**Job:** stop a robot's lower link at both ends of its swing. The part stands out of the link's inner face towards the turret, 115 mm from the shoulder axis, and meets a cast pad at each end.

**Interfaces**, from the link's inner face:
- Link: a 30 H7 bore, 40 mm deep, with a 10 mm floor. One M6 x 20 screw comes through the floor from the far side.
- Pads: from 34 mm outward.
- A bought polyurethane bush, 34 mm outside, 24 mm long, for a 22 mm pin, softens the contact.

**Energy to absorb:**
- Backward: up to 396 J within 11° of further swing.
- Forward: 210 J within 7°.

The part may be bent by this. It must then be changed in the open by freeing one screw.

**Surroundings:** paint mist and washing. **Number:** 400 a year.

The energy has to go into bending, at a force that the link and turret can bear. S355 bar, turned and zinc-plated, yields steadily and doesn't snap.

- **Neck, 25 mm:** the bush sits 36 to 60 mm from the link, so the load acts 48 mm from the root. S355 bar of this thickness yields at 345 MPa, so the neck yields fully at 345 x 25³ / 6 / 48 = 18.7 kN. At 115 mm radius that is 37.6 J per degree: 413 J in 11° and about 263 J in 7°. The backward margin is only 4%, so it needs a test.
- **Tip:** 22 mm across and 24 mm long for the bush, with a shoulder that locates it.
- **Seat:** 29.92 mm across and 40 mm long. The long seat carries the bending moment, so the screw only keeps the pin in. The slip fit lets it be drawn out by hand tools.
- **Root:** a 1.5 mm radius.
- **End:** an M6 thread, 13 mm deep, for the 10 mm of screw that reaches it.

The part in FreeCAD (millimetres):

```python
"""J2 stop pin, along z. The link's inner face is z = 84: the seat lies over it, and the tip for the bush starts at z = 24."""

import math
import FreeCAD as App
import Part
from FreeCAD import Vector


def spun(profile):
    """A round body along z from its half section: points (radius, level)."""
    points = [Vector(r, 0, z) for r, z in profile]
    section = Part.Face(Part.makePolygon(points + points[:1]))
    return section.revolve(Vector(0, 0, 0), Vector(0, 0, 1), 360)


SLIP = 0.04  # under the bore, on the shaft
J2_PIN_D = 25
J2_PIN_TIP_X = 24
J2_PIN_SEAT = (30, 40)
J2_SLEEVE = (22, 34, 24)  # bore, outside, length
LINK_X = 84

edge = 0.5
foot = 1.5  # the radius at the shoulder's foot
tip_r = J2_SLEEVE[0] / 2
tip_end = J2_PIN_TIP_X + J2_SLEEVE[2]
pin_r = J2_PIN_D / 2
seat_r = J2_PIN_SEAT[0] / 2 - SLIP
end = LINK_X + J2_PIN_SEAT[1]

# A turned piece along z; edges are chamfered
piece = spun([
    (0, J2_PIN_TIP_X),
    (tip_r - edge, J2_PIN_TIP_X),
    (tip_r, J2_PIN_TIP_X + edge),
    (tip_r, tip_end),
    (pin_r - edge, tip_end),
    (pin_r, tip_end + edge),
    (pin_r, LINK_X),
    (seat_r - edge, LINK_X),
    (seat_r, LINK_X + edge),
    (seat_r, end - edge),
    (seat_r - edge, end),
    (0, end),
])
shoulder = [
    e for e in piece.Edges
    if isinstance(e.Curve, Part.Circle)
    and abs(e.Curve.Radius - pin_r) < 1e-4
    and abs(e.Curve.Center.z - LINK_X) < 1e-4
]
piece = piece.makeFillet(foot, shoulder)

# End thread
d = 6
pitch = 1
depth = 13
tip = 118
drill_d = d - pitch
drill_depth = depth + 2 * pitch
point = drill_d / 2 / math.tan(math.radians(tip / 2))
hole = spun([
    (0, end),
    (d / 2, end),
    (d / 2, end - depth),
    (drill_d / 2, end - depth),
    (drill_d / 2, end - drill_depth),
    (0, end - drill_depth - point),
])

result = piece.cut(hole)
Part.show(result)
```
